Background: a surgical handpiece takes a slide-on battery. One fixed contact per pole carries up to 25 A at 14.4 V.

Datum: the contact's axis at the underside of the plastic wall that holds it.
- The wall is 6.25 mm thick. A lead of 2 mm diameter, measured over its insulation, is soldered on above it.
- The battery's spring clip slides on horizontally. Its arms are 4 mm high, from 1.25 to 5.25 mm below the wall, and suit metal 1.5 mm thick. They press with 4 N each, 2.2 mm beyond the axis.
- The clip's closed end stops 7.5 mm before the axis.
- The contact reaches the clip along a slit in the battery, 2.3 mm wide, with its floor 5.25 mm down.
- The contact must not turn in the wall.
- Steam at 134 °C with the handpiece; many battery changes.
- 120 a year.

The clip wants a flat blade and the wall wants a round, sealable hole, so one piece has both. I turn the shank from C360 brass, which cuts and solders well, then mill the blade on the same bar. Gold plating over nickel keeps the contact clean through steam; without the nickel, zinc from the brass would creep through the gold.

The blade is 1.5 mm thick, 9 mm long and 5.2 mm high. Its top 0.6 mm sits in a groove in the wall, which stops it turning. It then overlaps the clip's arms by 3.35 mm and stays 0.65 mm off the slit's floor. The leading 2 mm taper to 0.5 mm, so the arms are spread gently.

The shank is 3.54 mm for a 3.5 mm hole: a light press fit, sealed with epoxy. It is 8.5 mm long and stands 2.85 mm proud for the solder cup, 2 mm wide and 2.5 mm deep. Beside the cup 6.7 mm² remain, so 25 A means 3.7 A/mm². The narrowest place is where the shank meets the 1.5 mm blade: 5.1 mm², or 4.9 A/mm².

The model, in CadQuery:

```python
"""Contact blade. The blade hangs below z = 0, its wedge toward -x; the shank ends in a solder cup.

z = 0 is the floor of the wall's groove, 0.6 above the wall's underside.
"""

import cadquery as cq

CONTACT_D = 3.5
CONTACT_L = 8.5
BLADE_L = 9
BLADE_T = 1.5
BLADE_H = 5.2


def turned(profile):
    """Revolves (diameter, z) points about the z axis."""
    return cq.Workplane("XZ").polyline([(d / 2, z) for d, z in profile]).close().revolve(360, (0, 0), (0, 1))


BLADE_SHANK = [(CONTACT_D + 0.04, 0), (CONTACT_D + 0.04, CONTACT_L - 0.6), (CONTACT_D - 0.4, CONTACT_L), (2, CONTACT_L), (2, CONTACT_L - 2.5), (0, CONTACT_L - 2.5)]

x, y = BLADE_L / 2, BLADE_T / 2
blade = (
    cq.Workplane("XY")
    .polyline([(-x, -0.25), (2 - x, -y), (x, -y), (x, y), (2 - x, y), (-x, 0.25)])
    .close()
    .extrude(-BLADE_H)
    .union(turned([(0, 0), *BLADE_SHANK]))
)

result = blade
```
